Each arm of a hand-held rescue spreader swings through 75° between two aluminium cheeks. Please design the pin it swings on.

Measure from the arm's mid-plane. The arm holds a PTFE-lined bush, 22 mm bore and 25 mm long, centred. Each cheek has a 21.92 mm hole from 13.15 to 28.5 mm, which opens into a 31 mm recess running out to the cheek's face at 31 mm. The pin may stand at most 1 mm proud of that face.

At a stall the arm puts 120 kN across the pin, shared equally by the cheeks. The pin mustn't turn in the cheeks, or creep out if a hole wears. It works in mud and rain. The tool is carried by hand, so grams count. 800 a year.

The bush and the cheeks ask for two fits, and one ground diameter gives both: 21.96 mm has 0.04 mm of play in the bush and 0.04 mm of interference in the cheeks.

Each cheek takes 60 kN, centred 14.6 mm from the middle of its half of the bush. That is 875 N m on a section modulus of 995 mm³, or 880 MPa. 42CrMo4 hardened to 48 HRC yields at about 1,400 MPa.

A 10 mm bore right through saves 38 g and takes only 4% off the bending stiffness.

The press fit stops the pin turning. Against creep there is a groove near each end, 21 mm across and 1.3 mm wide, for a standard DIN 471 circlip. The grooves start 0.1 mm outside the recess floors, clear of the loaded length. At 62.5 mm long the pin stands 0.25 mm proud. Chamfers of 0.4 mm start it into the holes. It is turned, hardened, ground and blackened.

The part in OpenSCAD (millimetres):

```openscad
// Pivot pin.

$fn = 96;

PIN_D = 22;
PIVOT_L = 62.5;
PIN_BORE = 10;
PLAY = 0.04;
CLIP_SLOT = 1.3;
CLIP_SINK = 1;
RECESS_Z = 28.5;
CHAMFER = 0.4;
eps = 0.01;

// A plain diameter along X.
module shaft(d, start, end) {
    translate([start, 0, 0])
        rotate([0, 90, 0])
            cylinder(d = d, h = end - start);
}

module groove(root, start, width, top = 200) {
    difference() {
        shaft(top, start, start + width);
        shaft(root, start - eps, start + width + eps);
    }
}

module pin() {
    difference() {
        hull() {
            shaft(PIN_D - PLAY, -PIVOT_L / 2 + CHAMFER, PIVOT_L / 2 - CHAMFER);
            shaft(PIN_D - PLAY - 2 * CHAMFER, -PIVOT_L / 2, PIVOT_L / 2);
        }
        for (start = [RECESS_Z + 0.1, -RECESS_Z - 0.1 - CLIP_SLOT])
            groove(PIN_D - CLIP_SINK, start, CLIP_SLOT);
        shaft(PIN_BORE, -PIVOT_L / 2 - eps, PIVOT_L / 2 + eps);
    }
}

pin();
```
